Oily round steel blanks, 46 to 52 mm across and 2.5 kg, are picked up by an air gripper with two opposed jaws, and this finger is what touches them. Each jaw offers a flat 26 x 20 mm face whose middle stands 25 mm from the gripper's centre when open; it moves 8 mm inward and presses with 285 N, and has two M4 threads 8 mm inboard of its middle, 10 mm apart across the jaw. The blank lies across the jaws and must not slide along its axis at 2 g, with a friction of only 0.1. Chips and coolant are constant, and with two grippers on each robot the shop needs 4,000 fingers a year.

A vee centres every size in the range and multiplies the grip. At 120° the four flanks press with 658 N in all, so friction holds 66 N, or 2.7 g on 2.5 kg.

The stroke sets the rest. The blade's inner face lies 1.5 mm outside the jaw's middle, so the fingers open to 53 mm, just over the largest blank. The vee is 7.5 mm deep: a 46 mm blank then needs 7.4 of the 8 mm stroke, and a 52 mm one touches right at the vee's mouth. The range can't grow without a longer stroke.

The blank's axis is 40 mm above the jaw, which leaves 6 mm between the largest blank and the 8 mm foot. The blade is 14.5 x 20 mm and sees only 13 MPa at its root, where a 5 mm radius just clears the screw heads. Wear decides the material: tempered 42CrMo4, milled from flat bar and blackened.

The model, in build123d:

```python
"""Finger."""

import math
from typing import NamedTuple
from build123d import *

X, Y, Z = Vector(1, 0, 0), Vector(0, 1, 0), Vector(0, 0, 1)
UP = (Align.CENTER, Align.CENTER, Align.MIN)
PITCH = {3: 0.5, 4: 0.7, 5: 0.8, 6: 1, 8: 1.25, 10: 1.5, 12: 1.75, 16: 2}  # ISO 261
CLEAR = {3: 3.4, 4: 4.5, 5: 5.5, 6: 6.6, 8: 9, 10: 11, 12: 13.5, 16: 17.5}  # ISO 273
LEAD_IN = 0.5


def on(origin, normal, across=None):
    """A face to work on, with its normal pointing out of the metal."""
    return Plane(origin, x_dir=across or (Y if abs(normal.X) > 0.99 else X), z_dir=normal)


class Holes(NamedTuple):
    """A pattern of holes. kind: "plain", "blind", "reamed", "tapped" (blind), "tapped through" or "notch" (countersunk, for a gauge's feeler); sunk: a counterbore's diameter and depth."""

    face: Plane
    points: list
    d: float
    depth: float
    kind: str = "plain"
    sunk: tuple = None
    fine: float = None

    @property
    def pitch(self):
        return self.fine or PITCH.get(self.d, 0)

    @property
    def drill(self):
        return round(self.d - self.pitch + 0.001, 1) if "tapped" in self.kind else self.d

    @property
    def drill_depth(self):
        return self.depth + 3 * self.pitch * (self.kind == "tapped")


NOTCH = 5
FINGER = (32, 20, 55)
FINGER_FOOT, FINGER_BLADE, FINGER_ROOT = 8, 14.5, 5
VEE_Z = 40
VEE_DEPTH = 7.5
VEE_ANGLE = 120
FINGER_HOLES = Holes(on((0, 0, FINGER_FOOT), Z), [(-8, -5), (-8, 5)], CLEAR[4], FINGER_FOOT)


def polygon(points, plane=Plane.XY):
    return Face(Wire.make_polygon([plane.from_local_coords(p) for p in points]))


def pad(xs, ys, z, corner, plane=Plane.XY):
    with BuildSketch(plane.offset(z)) as sketch:
        with Locations((sum(xs) / 2, sum(ys) / 2)):
            RectangleRounded(xs[1] - xs[0], ys[1] - ys[0], corner)
    return sketch.sketch.face()


def spots(holes, rise=0.0):
    return [holes.face.location * Pos(*point, rise) for point in holes.points]


def hole_shape(holes):
    profile = [(0, 0), (holes.sunk[0] / 2, 0), (holes.sunk[0] / 2, -holes.sunk[1]), (holes.d / 2, -holes.sunk[1])] if holes.sunk else [(0, 0), (holes.d / 2, 0)]
    if holes.kind == "notch":
        profile = [(0, LEAD_IN), (NOTCH / 2 + LEAD_IN, LEAD_IN), (holes.d / 2, (holes.d - NOTCH) / 2)]
    profile.append((holes.d / 2, -holes.depth))
    if holes.kind == "tapped":
        profile += [(holes.drill / 2, -holes.depth), (holes.drill / 2, -holes.drill_depth)]
    if holes.kind == "reamed":
        profile += [(holes.d / 2 - 0.04, -holes.depth), (holes.d / 2 - 0.04, -holes.depth - 1)]
    return Solid.revolve(polygon([(r, 0, h) for r, h in [*profile, (0, profile[-1][1])]]), 360, Axis.Z)


def drill(*patterns):
    add([hole_shape(holes).moved(at) for holes in patterns for at in spots(holes)], mode=Mode.SUBTRACT)


length, width, height = FINGER
blade, mouth = length / 2 - FINGER_BLADE, VEE_DEPTH * math.tan(math.radians(VEE_ANGLE / 2))
with BuildPart() as finger:
    Box(length, width, height, align=UP)
    extrude(pad((-length, blade), (FINGER_FOOT, 2 * height), 0, FINGER_ROOT, Plane.XZ), width, both=True, mode=Mode.SUBTRACT)
    extrude(polygon([(blade, VEE_Z - mouth), (blade + VEE_DEPTH, VEE_Z), (blade, VEE_Z + mouth)], Plane.XZ), width, both=True, mode=Mode.SUBTRACT)
    drill(FINGER_HOLES)

result = finger.part
```
